Job: turn a potentiometer through 280° from outside a relay's front cover, by screwdriver, and stop at both ends without leaning on the potentiometer alone.

Take depths from the cover's outer face. The hole is 7.3 in diameter and the cover 1.6 thick. On its back stands a fixed stop, a ring piece from radius 5.3 to 7.7, 30° wide, reaching depth 2.7. From depth 2.9 on, a neighbour's disc sweeps past, though it stays more than 3 mm from the axis.

The potentiometer's face is at depth 6.67. Its rotor, 3.15 in diameter, has a slot 3.2 x 0.76, 0.76 deep. A 280° scale runs round the hole, its middle opposite the fixed stop, so the setting must show. Everything behind the cover may be at mains potential. The cover is fitted afterwards. Yearly quantity 100,000.

Two ends of travel come from one lug. The fixed stop takes 30° of the circle and 280° must stay free, so the lug is 50° wide. It reaches radius 7.4 and is 0.7 thick, at depth 1.8 to 2.5: it meets the stop but passes in front of the neighbour's disc.

PA6 V0 insulates the driver from the circuit and is tough enough for the stop. It is injection moulded, parted at the collar's face.

The knob is 6.8 in diameter, with 0.25 all round in its hole, and 0.4 below the cover's face. A 10 mm collar keeps it behind the cover, with 0.2 of float, and turns 0.3 inside the stop. The driver's cross is 1.2 wide and 1.3 deep; one arm breaks through the rim and points at the scale.

The stem's blade is 0.82 thick for the 0.76 slot. That press fit removes backlash, so the pointer and the resistance agree in both directions, provided that the dial goes in the right way round. The blade also enters the slot half a turn round, which puts the pointer 180° out and leaves one end of travel to the potentiometer's own stop. So first turn the rotor clockwise to its end, then press the dial in with its pointer where the scale's clockwise end will be. Turn it back to mid-scale before the cover goes on: at the end the lug has no gap to the fixed stop, which could come down on top of it.

The model, in FreeCAD:

```python
"""Time dial. z = 0 is the knob's face, 0.4 below the cover's outer face, and +z points out of the relay."""

import math

import FreeCAD as App
import Part
from FreeCAD import Vector

DRAFT = 0.5
FRONT = -90
FACE_T = 1.6
TIME_D = 7.3
DIAL_SUNK = 0.4
DIAL_FLOAT = 0.2
STEM_D = 3.2
BLADE_GRIP = 0.06
WHEEL_T = 0.7
TIME_L, COLLAR_D, LUG_R, LUG_ANGLE = FACE_T - DIAL_SUNK + DIAL_FLOAT, 10, 7.4, 50
DIAL_Y = FRONT + DIAL_SUNK
BOARD_T = 1.6
BOARD_FRONT = -76.9
PANEL_Y = BOARD_FRONT - BOARD_T
POT_BODY = (9.53, 9.53, 4.83)
POT_SLOT = (3.2, 0.76, 0.76)
Z_AXIS = Vector(0, 0, 1)


def span(size, middle=0):
    return middle - size / 2, middle + size / 2


def pocket(u, v, depth):
    """A drafted rectangular pocket over the spans u and v, down from z = 0."""
    wires = []
    for z, inset in ((0, 0), (-depth, depth * math.tan(math.radians(DRAFT)))):
        u0, u1 = u[0] + inset, u[1] - inset
        v0, v1 = v[0] + inset, v[1] - inset
        wires.append(Part.makePolygon([
            Vector(u0, v0, z), Vector(u1, v0, z), Vector(u1, v1, z), Vector(u0, v1, z), Vector(u0, v0, z),
        ]))
    return Part.makeLoft(wires, True, True)


def sector(z, radii, middle, angle, height):
    """A piece of a ring."""
    base = Vector(0, 0, z)
    wedge = Part.makeCylinder(radii[1], height, base, Z_AXIS, angle)
    wedge.rotate(Vector(0, 0, 0), Z_AXIS, middle - angle / 2)
    return wedge.cut(Part.makeCylinder(radii[0], height, base))


def dial(hole, knob_l, disc_d, recess_w, recess_depth, length, slot):
    """Knob, disc and stem; one arm of the cross recess runs out as the pointer."""
    d, (slot_l, slot_w, slot_depth) = hole - 0.5, slot
    knob = Part.makeCylinder(d / 2, knob_l, Vector(0, 0, -knob_l))

    disc = Part.makeCylinder(disc_d / 2, WHEEL_T, Vector(0, 0, -knob_l - WHEEL_T))
    disc.rotate(Vector(0, 0, 0), Z_AXIS, -90)  # seam on the pointer side

    stem_l = length - knob_l
    stem_end_r = STEM_D / 2 - stem_l * math.tan(math.radians(1))
    stem = Part.makeCone(stem_end_r, STEM_D / 2, stem_l, Vector(0, 0, -length))

    blade_l, blade_w, blade_h = slot_l - 0.25, slot_w + BLADE_GRIP, slot_depth - 0.05  # tight in the rotor
    tip = -length - blade_h
    blade = Part.makeBox(blade_l, blade_w, blade_h, Vector(-blade_l / 2, -blade_w / 2, tip))
    tip_edges = [e for e in blade.Edges if e.CenterOfMass.z < tip + 0.01 and e.BoundBox.XLength > 1]
    blade = blade.makeChamfer(0.1, tip_edges)

    body = knob.multiFuse([disc, stem, blade]).removeSplitter()
    body = body.cut(pocket(span(d - 1.5), span(recess_w), recess_depth))
    body = body.cut(pocket(span(recess_w), (-d / 2 - 0.2, d / 2 - 0.75), recess_depth))
    return body.removeSplitter()


knob = dial(TIME_D, TIME_L, COLLAR_D, 1.2, 1.3, PANEL_Y - POT_BODY[2] - DIAL_Y, POT_SLOT)
lug = sector(-TIME_L - WHEEL_T, (TIME_D / 2, LUG_R), -90, LUG_ANGLE, WHEEL_T)  # stop lug

result = knob.fuse(lug).removeSplitter()
Part.show(result)
```
